Between the axles of a battery-driven field robot, the chassis needs a closed surface under the traction batteries.

- Datum: the robot's middle; x along it, y across, in mm.
- Two steel rails run along the chassis with their outer faces at y = ±135 and 210 between them. Cross tubes lie 5 below their tops.
- At the front, a 12 mm pad on the rails ends at x = −420. At the rear, a bulkhead stands at x = 514.
- Side trays of 3 mm sheet meet the long edges at y = ±135, with their undersides level with the rails' tops.
- A steel battery pan, 357 × 631 outside, is welded on top. It holds 112 kg, partly over the trays; allow for 3 g.
- Mud and water from below. Two a year.

The pan spreads 112 kg over 0.22 m², which is 15 kPa at 3 g. A strip of sheet spanning the 210 mm between the rails then sees 55 MPa at 3 mm thickness. Thinner sheet would also hold, but 3 mm matches the trays, so the seams lie flush and the pan gets a level seat.

The part is one flat S235 blank, laser-cut to 930 × 270 mm with 3 mm corners. It covers the full width of both rails and meets the trays right over their outer faces. It starts at the pad and stops 4 mm short of the bulkhead, which takes up welding tolerance.

I leave out folds and lightening holes. A plain sheet welded to both rails also keeps the frame from racking, and it shields the batteries from mud.

The model, in CadQuery:

```python
"""Floor."""

import cadquery as cq

RAIL_Y = 120
RAIL_W = 30
CHASSIS_HALF = RAIL_Y + RAIL_W / 2
FLOOR_T, FLOOR_X = 3, (-420, 510)

result = (
    cq.Workplane("XY")
    .center(sum(FLOOR_X) / 2, 0)
    .rect(FLOOR_X[1] - FLOOR_X[0], 2 * CHASSIS_HALF)
    .extrude(FLOOR_T)
    .edges("|Z")
    .fillet(3)
)
```
